Each side wall of an incubator chamber needs insulation: 50 °C inside, a room at 18 °C outside, and about 25 W lost per side. If the control fails, the chamber may reach 80 °C. Coordinates are (y back from the cabinet's front, z up from the bench), in mm.

- Chamber wall: z 177 to 672, rear edge y 513. Its front edge runs 12 mm inside the cabinet's outline (0, 18), (0, 435), (260, 695).
- The chamber's back carries its own 12 mm insulation, whose side edges lie open.
- Round spacers, 10 mm across, stand along the wall's front edge, centred 20 mm inside the outline.
- On one wall only, an 80 × 80 × 6 mm plate is centred at (145, 349).
- The insulated chamber slides in through the shell's opening, which leaves 12.8 mm beside each wall.
- 800 a year, two per machine.

The opening allows 12.8 mm, so I took 12 mm glass-fibre felt, which slides in with 0.8 mm to spare and stands the 80 °C. The piece covers 0.204 m². With a conductivity of 0.04 W/m K it loses 0.04 / 0.012 × 32 × 0.204 = 22 W.

It is a flat outline, cut with a steel-rule die. It covers the wall's full height and runs 12 mm past its rear edge, to y 525, so that it also closes the open edge of the back's insulation. In front it follows the cabinet's outline 34 mm inside it, 9 mm clear of the spacers.

An 86 mm square window leaves 3 mm round the plate. Only one wall has that plate, but I cut the window in every piece: one die and one stock item then serve both sides. The price is a bare square on the other wall, under 4 % of the blanket's area.

The model, in FreeCAD:

```python
"""Side blanket. The blankets wrap the chamber on five sides. Drawn lying flat: x runs back from the cabinet's front, y up from the bench, z through the felt"""

import FreeCAD as App
import Part
from FreeCAD import Vector

Z = Vector(0, 0, 1)
DEPTH = 565
TOP_Z = 695
BOTTOM_Z = 18
KNEE_Z = 435
TOP_Y = TOP_Z - KNEE_Z  # the upper front slopes at 45 degrees
JAMB = 30
PROFILE = [(0, BOTTOM_Z), (DEPTH, BOTTOM_Z), (DEPTH, TOP_Z), (TOP_Y, TOP_Z), (0, KNEE_Z)]
BLANKET = 12
LINER_X = 236.7
DECK_Z = 177
ROOF_Z = 672
BACK_Y = 513
STRUT_PLATE = (80, 80, 6)
STUD_REACH = 14
STRUT_X = LINER_X - STUD_REACH
LOW_BALL = Vector(STRUT_X, 145, 349)


def beside(points, d):
    """The corners of a run of lines, moved d to its left."""
    points = [Vector(*p) for p in points]
    ways = [(b - a).normalize() for a, b in zip(points, points[1:])]
    return [p + Z.cross(u + v) * (d / (1 + u.dot(v))) for p, u, v in zip(points, ways[:1] + ways, ways + ways[-1:])]


def inset(corners, d):
    return beside([corners[-1], *corners, corners[0]], d)[1:-1]


front, back = JAMB + 4, BACK_Y + BLANKET
knee = inset(PROFILE, front)[4]
corners = [
    Vector(front, DECK_Z, 0),
    Vector(back, DECK_Z, 0),
    Vector(back, ROOF_Z, 0),
    Vector(knee.x + ROOF_Z - knee.y, ROOF_Z, 0),
    knee,
]
blanket = Part.Face(Part.makePolygon(corners + corners[:1])).extrude(Vector(0, 0, BLANKET))

width, height = STRUT_PLATE[0] + 6, STRUT_PLATE[1] + 6
window = Part.makeBox(width, height, BLANKET, Vector(LOW_BALL.y - width / 2, LOW_BALL.z - height / 2, 0))

result = blanket.cut(window)
Part.show(result)
```
